A benchtop laser analyser carries its optics on top of a chassis, and this part is the chassis's right side wall. Dimensions in mm: x inward from its outer face, y back from its front face, z up from the floor.

- Floor: M4 clearance holes at x 13, y 22 and 192.
- Bay liner, against the front face: M4 holes at x 13, z 10 and 243.
- Rear panel, at y 210.8: M4 holes at x 13, z 28 and 233.
- Floor, liner and rear panel are all screwed on from outside.
- Optics: two rubber mounts, 15 across with M4 threads, stand at z 253, x 13, y 22 and 177. Allow 8 kg on four mounts, so 20 N each.
- Control board, 180 x 140: its back lies at x 25, centred on y 119, z 153. M3 fixings at y 34, 119 and 204, z 88 and 218.
- Dry room air, 15 to 30 °C.
- 400 a year.

Four neighbours meet this wall at right angles, so it is a pan folded from one 2 mm galvanised sheet, with an inward flange on every edge. The corners stay open and need no welding.

The flanges are 22 mm deep. That leaves 18 mm of flat beside the bend, enough for a 15 mm mount, and ends 3 mm short of the control board, which overlaps the rear flange. A mount's 20 N acts 11 mm from the wall. If only a strip 15 mm wide resisted it, the stress would be 20 x 11 / (15 x 2² / 6) = 22 MPa, which is low for steel.

Six 5.4 mm holes take clinch nuts, so the outside screws need no spanner behind them. The two for the liner would lie too near the ends of a front flange that stopped level with the bends at floor and top: 6 mm from centre to edge, where an M4 clinch nut needs about 7, or the edge bulges and the nut holds badly. So this flange runs on 2 mm at each end, to z 2 and 251, which gives them 8 mm. These ears start at x 6, clear of the flange's own bend, and pass the floor and top flanges with 2 mm to spare. The mounts get plain 4.5 mm holes, and the board six 4.2 mm holes for clinched standoffs. The rear two of those end 0.7 mm from the bend. Folding would pull them out of shape, so they are drilled afterwards.

The part in build123d (millimetres):

```python
"""Right wall, drawn in its place in the chassis: the brief's x is 215 - X, its y is Y + 12 and its z is Z - 17."""

from build123d import *

BASE, TOP = (Align.CENTER, Align.CENTER, Align.MIN), (Align.CENTER, Align.CENTER, Align.MAX)
UP, DOWN, LEFT, RIGHT, FRONT, BACK = (0, 0, 1), (0, 0, -1), (-1, 0, 0), (1, 0, 0), (0, -1, 0), (0, 1, 0)
CUT = Mode.SUBTRACT
CLEAR = {3: 3.4, 4: 4.5}
CLINCH_D = 5.4
STANDOFF_D = {3: 4.2, 4: 7.1}


def at(way, *points):
    """Places for holes and for what goes in them; way points out of the hole."""
    return [Plane(point, z_dir=way).location for point in points]


def raised(places, height):
    return [place * Pos(0, 0, height) for place in places]


FACE = 205
WALL = 3
BAY_X, BAY_Y = 68, -15
FOOT_H = 12
SHEET, BEND_R, FLANGE = 2, 4, 22  # BEND_R: outside
EAR = 2  # the front flange runs on by this at each end, to give the liner's clinch nuts enough edge
FLOOR_Z = FOOT_H + WALL
FLOOR_TOP = FLOOR_Z + SHEET
WALL_X, WALL_Y, WALL_TOP = 215, (BAY_Y + WALL, FACE - 6.2), 270
MIDDLE_X = BAY_X - WALL
FLANGE_X = WALL_X - 13
WALL_SCREWS = at(DOWN, *[(x, y, FLOOR_Z) for x in (-FLANGE_X, FLANGE_X) for y in (10, 180)], *[(MIDDLE_X - 13, y, FLOOR_Z) for y in (-140, 10, 180)])
LINER_SCREWS = [*at(RIGHT, (BAY_X, -160, 27), (BAY_X, -160, 260)), *at(FRONT, (FLANGE_X, BAY_Y, 27), (FLANGE_X, BAY_Y, 260))]
REAR_Y = WALL_Y[1] + SHEET
REAR_SCREWS = at(BACK, *[(x, REAR_Y, z) for x in (-FLANGE_X, FLANGE_X) for z in (45, 250)])
MOUNT_H = 15
PLATE_T = 10
OPTICS = Pos(0, 0, WALL_TOP + MOUNT_H + PLATE_T)
MOUNTS = [Pos(x, y, -PLATE_T) for x in (-FLANGE_X, FLANGE_X) for y in (10, 165)]
MOUNT_SCREWS = [OPTICS * place * Pos(0, 0, -MOUNT_H - SHEET) * Rot(180, 0, 0) for place in MOUNTS]
STANDOFF_L = 25
CONTROL_BOARD = Plane((WALL_X - STANDOFF_L, 107, 170), x_dir=FRONT, z_dir=LEFT).location
BOARD_HOLES = [(x, y) for x in (-85, 0, 85) for y in (-65, 65)]
STANDOFFS = [CONTROL_BOARD * Pos(x, y, -STANDOFF_L) for x, y in BOARD_HOLES]


def drill(places, d, depth):
    with Locations(*places):
        Cylinder(d / 2, depth, align=TOP, mode=CUT)


def strip(t, *corners):
    """The section of a bent sheet: one face runs through the corners, the other lies t to the left of it."""
    with BuildSketch() as section:
        with BuildLine():
            FilletPolyline([corner[:2] for corner in corners], radius=[corner[2] for corner in corners[1:-1]])
            offset(amount=t, side=Side.LEFT)
        make_face()
    return section.sketch


def pan(plane, x0, x1, y0, y1, flanges):
    """Chassis sheet by its outside sizes; flanges gives their height at the left, right, low and high edge."""
    left, right, low, high = (BEND_R * bool(height) for height in flanges)
    x, y, w, h = (x0 + left + x1 - right) / 2, (y0 + low + y1 - high) / 2, x1 - right - x0 - left, y1 - high - y0 - low
    with BuildPart() as sheet:
        with Locations((x, y)):
            Box(w, h, SHEET, align=BASE)
        for height, middle, inward, length in zip(flanges, ((x0, y), (x1, y), (x, y0), (x, y1)), (RIGHT, LEFT, BACK, FRONT), (h, h, w, w)):
            if height:
                with BuildSketch(Plane(middle, x_dir=inward, z_dir=Vector(inward).cross(Vector(UP)))):
                    add(strip(SHEET, (0, height), (0, 0, BEND_R), (BEND_R + 1, 0)))
                extrude(amount=length / 2, both=True)
    return plane * sheet.part


with BuildPart() as wall:
    add(pan(Plane((WALL_X, 0, 0), x_dir=FRONT, z_dir=LEFT), -WALL_Y[1], -WALL_Y[0], FLOOR_TOP, WALL_TOP, [FLANGE] * 4))
    with Locations((WALL_X - FLANGE, WALL_Y[0], FLOOR_TOP + BEND_R - EAR)):  # the front flange with its ears, clear of its bend
        Box(FLANGE - BEND_R - SHEET, SHEET, WALL_TOP - FLOOR_TOP - 2 * (BEND_R - EAR), align=Align.MIN)
    drill([*WALL_SCREWS, *LINER_SCREWS, *REAR_SCREWS], CLINCH_D, 5)
    drill(raised(STANDOFFS, SHEET), STANDOFF_D[3], SHEET)
    drill(MOUNT_SCREWS, CLEAR[4], SHEET)

result = wall.part
```
